When a hexapod leg pulls, up to 10.7 kN must pass from a bearing's outer ring into the housing above, and this cover does that from below. The bearing is 40 mm in diameter and stands 8.5 mm out of the housing's lower face, which has four M4 threads on a 36 mm square; the heads of four M6 screws, Ø10, occupy the same face on 40 × 45 mm, turned 45° to that square. A Ø30 collar turns on the axis from 1.5 mm below the bearing downward, a spanner needs room on it, and 240 covers are made each year.

A round cover wide enough for its own screws would foul the M6 heads. A 48 mm square with 6 mm corners puts its screws in the corners, and its sides pass the heads with 1 mm to spare.

The recess is Ø40.1 and 8.3 mm deep, 0.2 mm less than the bearing stands out, so the screws clamp the ring and not the housing. The floor is 3.2 mm thick and sees 10,700 / (π × 40.1 × 3.2) = 27 MPa of shear. Its Ø31 bore clears the collar by 0.5 mm all round.

The M4 heads are sunk 4.4 mm to keep the spanner's way free. Peak pull is 2.7 kN per screw, about 305 MPa, which class 8.8 holds, though at 1.5 N m the clamp opens slightly above some 7.5 kN. The cover is milled from 6061 and anodised.

The part in build123d (millimetres):

```python
"""Swivel cover. It takes the leg's pull. Its screws get 1.5 N m."""

from build123d import *

CLEARANCE = {3: 3.4, 4: 4.5, 5: 5.5, 6: 6.6}
COUNTERBORE = {4: 8, 5: 9.5, 6: 11}
LEAD_IN = 0.5
PILOT_SEAT = 3
SWIVEL_BEARING = (17, 40, 17.5, 23)  # 3203-2RS, double-row angular contact
SWIVEL_STEP = 2
SWIVEL_T = 14
SWIVEL_H = SWIVEL_BEARING[2] + SWIVEL_STEP + PILOT_SEAT
COVER_W, COVER_T, COVER_R = 48, 11.5, 6
COVER_BORE, COVER_PITCH, COVER_SINK, COVER_GAP = 31, 36, 4.4, 0.2  # the gap lets the cover's screws clamp the outer ring
FLIP = Rot(180, 0, 0)


def corners(length, width, x=0, y=0):
    return [(x + i * length / 2, y + j * width / 2) for i, j in ((1, 1), (-1, 1), (-1, -1), (1, -1))]


def revolved(outline):
    """A solid of revolution about z through (diameter, z) corners."""
    with BuildPart() as part:
        with BuildSketch(Plane.XZ):
            Polygon(*[(d / 2, z) for d, z in outline], align=None)
        revolve(axis=Axis.Z)
    return part.part


def seat(diameter, depth):
    """Cuts a flat-bottomed seat with a lead-in down from each current location."""
    add(revolved([(0, 0), (diameter + 2 * LEAD_IN, 0), (diameter, -LEAD_IN), (diameter, -depth), (0, -depth)]), mode=Mode.SUBTRACT)


COVER_SCREWS = corners(COVER_PITCH, COVER_PITCH)
SWIVEL_FACE = SWIVEL_H - SWIVEL_T
COVER_RECESS = (SWIVEL_BEARING[1] + 0.1, SWIVEL_FACE - COVER_GAP)

with BuildPart() as part:
    with BuildSketch():
        RectangleRounded(COVER_W, COVER_W, COVER_R)
    extrude(amount=COVER_T)
    with Locations((0, 0, COVER_T)):
        seat(*COVER_RECESS)
    Hole(COVER_BORE / 2)
    with Locations(*[Pos(*p) * FLIP for p in COVER_SCREWS]):
        CounterBoreHole(CLEARANCE[4] / 2, COUNTERBORE[4] / 2, COVER_SINK)

result = part.part
```
